In a dancing toy, the last gear drives a crank through a clutch that slips when a child holds the legs. You design that gear.

1. It turns on a 3 mm steel shaft, free of it while slipping.
2. A 10-tooth pinion drives it: module 0.5, 20 degrees, shifted out by 0.4 module, 11.5 mm between centres. Its teeth reach from the crank's face to 3.2 mm in front of it.
3. The crank's face carries six radial ridges, 0.5 mm high, with crests 0.4 mm wide and flanks 50 degrees off the axis, between radii of 2.4 and 4.1 mm.
4. A spring, 5.2 mm across, presses the gear onto them with 18 N.
5. The clutch slips at about 0.09 N m greased, 0.2 if dry. The teeth must stay in mesh meanwhile.
6. Speed is 62 rpm; 200,000 are needed a year.

Slipping lifts this gear 0.5 mm off the ridges, and that sets its width. At 2.5 mm it ends 3.0 mm from the crank's face when lifted, still inside the pinion's 3.2 mm, so the full width stays in mesh.

With 11.5 mm between centres and 10 teeth on the pinion, it has 36 teeth, shifted in by 0.4 module. At 0.09 N m they carry 90 / 9 = 10 N. A tooth is 0.77 mm thick at its root, and the load acts up to 1.07 mm above that: 6 x 10 x 1.07 / (2.5 x 0.77²) = 43 MPa. Acetal takes that and slides well. A dry clutch would bring 96 MPa, well past its yield at about 65 MPa, and ruin the teeth, so the clutch must never run without grease.

Six grooves in the rear face match the ridges with 0.02 mm to spare. The bore is 3.1 mm, so that the gear slides and turns freely. The front face is left flat for the spring. All of it comes from one injection mould.

CAD program (CadQuery, mm):

```python
"""Output gear. It runs free on the crankshaft; the spring holds its grooves on the leg crank's ridges."""

import math
import cadquery as cq

MODULE, BACKLASH, SHIFT = 0.5, 0.06, 0.4
STAGES = [(8, 30), (10, 30), (10, 32), (10, 36)]  # 130:1 to the leg crank
WHEEL_FACE = (1.6, 1.6, 1.6, 2.5)
CLUTCH_TEETH, CLUTCH_RADII, CLUTCH_LIFT, CLUTCH_FLANK = 6, (2.4, 4.1), 0.5, 50  # the flanks' angle from the axis
CRANKSHAFT_D = 3


def gear(teeth, shift=0.0):
    """Involute teeth of 20 degrees, one of them on +X. Pinions are shifted out and topped, their wheels shifted in."""
    pitch, pressure = MODULE * teeth / 2, math.radians(20)
    base, root = pitch * math.cos(pressure), pitch - MODULE * (1.25 - shift)
    tip = pitch + MODULE * (shift + (0.85 if shift > 0 else 1.05 if shift < 0 else 1))
    half = (MODULE * (math.pi / 2 + 2 * shift * math.tan(pressure)) - BACKLASH) / (2 * pitch) + math.tan(pressure) - pressure

    def point(radius, k, way):
        roll = math.acos(min(base / radius, 1))
        angle = 2 * math.pi * k / teeth + way * (half - math.tan(roll) + roll)
        return radius * math.cos(angle), radius * math.sin(angle)

    middle = (base + tip) / 2
    profile = cq.Workplane("XY").moveTo(*point(root, 0, -1))
    for k in range(teeth):
        if k > 0:
            profile = profile.lineTo(*point(root, k, -1))
        profile = (
            profile.lineTo(*point(base, k, -1))
            .threePointArc(point(middle, k, -1), point(tip, k, -1))
            .lineTo(*point(tip, k, 1))
            .threePointArc(point(middle, k, 1), point(base, k, 1))
            .lineTo(*point(root, k, 1))
        )
    return profile.close()


def clutch_teeth(z, by=0.0):
    """Radial ridges on the plane z, with flat crests and shallow flanks."""
    crest, slope = 0.2 + by, math.tan(math.radians(CLUTCH_FLANK))
    foot = crest + (CLUTCH_LIFT + by + 0.1) * slope
    top, bottom = z + CLUTCH_LIFT + by, z - 0.1
    start, end = CLUTCH_RADII[0] - 3 * by, CLUTCH_RADII[1] + 3 * by
    ridge = (
        cq.Workplane("YZ", origin=(start, 0, 0))
        .polyline([(crest, top), (foot, bottom), (-foot, bottom), (-crest, top)])
        .close()
        .extrude(end - start)
    )
    return [ridge.rotate((0, 0, 0), (0, 0, 1), k * 360 / CLUTCH_TEETH) for k in range(CLUTCH_TEETH)]


wheel = (
    gear(STAGES[3][1], -SHIFT)
    .moveTo(0, 0)
    .circle(CRANKSHAFT_D / 2 + 0.05)
    .extrude(WHEEL_FACE[3])
)
for ridge in clutch_teeth(0, 0.02):
    wheel = wheel.cut(ridge)

result = wheel
```
